A robot's lift carries a turntable on a flat plate that rises 80 mm through an opening in the cover. This part closes off the plate's top and sides. Sizes are from the centre of the plate's top face, x across and y to the rear.

- Plate with its ribs: 320 x 546 mm.
- Opening in the cover: 375 x 603 mm. ISO 13854 asks 25 mm all round for fingers.
- Turntable bearing: fixed race 230 mm across. Its toothed ring turns from 3 mm above the plate.
- Pinion hub, 28 mm, at (-117, 130).
- Guide posts at y = ±235, each with M6 screw heads on a 52 mm circle.
- M5 threaded spacers end at x = ±161, y = ±205, 26 mm down.
- Wheel motors, 50 mm wide on top, rise to 50 mm down at the middle of both sides.
- Bearing housings of the lift shafts, under both sides at y = -130 and y = 280, rise to 55 mm down. The rear shaft's levers, under the rear side, rise to 54 mm down.
- The sides should reach as low as possible. 300 a year.

The finger gap sets the outside: 375 - 50 by 603 - 50 mm, so 325 x 553. With 1.5 mm sheet that leaves 1 mm beside the ribs, and the sides meet the spacers' ends exactly.

DC01, laser cut and folded down on four sides, makes a shallow box without tooling. The top lies on the plate and leaves 1.5 mm under the turning teeth. It has a 236 mm hole for the bearing's race, 32 mm for the pinion's hub, and 66 mm round each guide post, so that its screws can be tightened from above.

The sides reach 52 mm below the plate's top, which leaves 3 mm over the housings of the lift shafts and 2 mm over the rear shaft's levers. The wheel motors rise to 50, so at the middle of each side a relief 64 mm wide and 5 mm high clears them by 3 mm, and the rest of the skirt stays deep. Four 6.5 mm holes take the M5 screws, with room for the tolerance of the folds.

At these screws an opening 375 mm wide misses the finger gap: their button heads stand 2.75 mm proud of the sides and leave 22.25 mm to the cover, not 25. The guard can't give way, with only 1 mm beside the ribs, so I ask the cover's designer to widen the opening from 375 to 381 mm. That leaves 25.25 mm at the heads and 28 mm along the rest of both sides; the guard stays 325 mm wide.

The model, in OpenSCAD:

```openscad
// Carrier guard. z counts from the floor with the lift down, so the plate's top is at z = 204.

$fn = 96;
eps = 0.01;

SIDES = [1, -1];  // rear, front
CLEAR_5 = 5.5;
SKIN = 1.5;
CARRIER = [325, 553];
CARRIER_TOP = 204;
SKIRT_Z = 152;
TRACK_Y = 205;
SKIRT_SCREW_Z = 178;
SKIRT_RELIEF = [64, 5];
GUIDE_Y = 235;
GUIDE_PCD = 52;
SLEW_MODULE = 2.5;
SLEW_TEETH = [20, 120];
PINION_ANGLE = 132;
SLEW_RACE = 230;
PINION_HUB = [28, 9];

function polar(r, angle, about = [0, 0]) = about + r * [cos(angle), sin(angle)];

PINION_AT = polar(SLEW_MODULE * (SLEW_TEETH[0] + SLEW_TEETH[1]) / 2, PINION_ANGLE);

// A hole up through the plate.
module drill(at, d) {
    translate([at[0], at[1], CARRIER_TOP - eps])
        cylinder(d = d, h = SKIN + 2 * eps);
}

// The section of a flange and its bend; x points outwards from the edge of the flat.
module hem_profile(top, t, hem) {
    knee = top - 2 * t;
    steps = 24;
    polygon(concat(
        [[-t, top]],
        [for (i = [0 : steps]) polar(2 * t, 90 - 90 * i / steps, [0, knee])],
        [[2 * t, hem], [t, hem]],
        [for (i = [0 : steps]) polar(t, 90 * i / steps, [0, knee])],
        [[-t, top - t]]
    ));
}

// A sheet with flanges folded down at a radius of one thickness.
// size: over its outer faces; hem: the lower edge of the flanges.
module folded(size, top, t, hem) {
    knee = top - 2 * t;
    flat = [size[0] - 4 * t, size[1] - 4 * t];
    ear = t - 0.15;

    translate([-flat[0] / 2, -flat[1] / 2, top - t])
        cube([flat[0], flat[1], t]);

    for (k = [0 : 3]) {
        out = flat[k % 2] / 2;
        along = flat[(k + 1) % 2];
        rotate([0, 0, 90 * k]) translate([out, 0, 0]) {
            // a corner has a relief, and ears that close it for welding
            rotate([90, 0, 0])
                linear_extrude(height = along - 2 * t, center = true)
                    hem_profile(top, t, hem);
            translate([t, -along / 2 - ear, hem])
                cube([t, along + 2 * ear, knee - hem]);
        }
    }
}

difference() {
    folded(CARRIER, CARRIER_TOP + SKIN, SKIN, SKIRT_Z);

    drill([0, 0], SLEW_RACE + 6, $fn = 360);
    drill(PINION_AT, PINION_HUB[0] + 4);
    for (s = SIDES)
        drill([0, s * GUIDE_Y], GUIDE_PCD + 14, $fn = 180);  // a guide post and the screws of its housing

    // the wheel motors rise to here
    translate([-CARRIER[0] / 2 - 1, -SKIRT_RELIEF[0] / 2, SKIRT_Z - 1])
        cube([CARRIER[0] + 2, SKIRT_RELIEF[0], SKIRT_RELIEF[1] + 1]);

    for (e = SIDES)
        translate([0, e * TRACK_Y, SKIRT_SCREW_Z])
            rotate([0, 90, 0])
                cylinder(d = CLEAR_5 + 1, h = CARRIER[0] + 2, center = true);
}
```
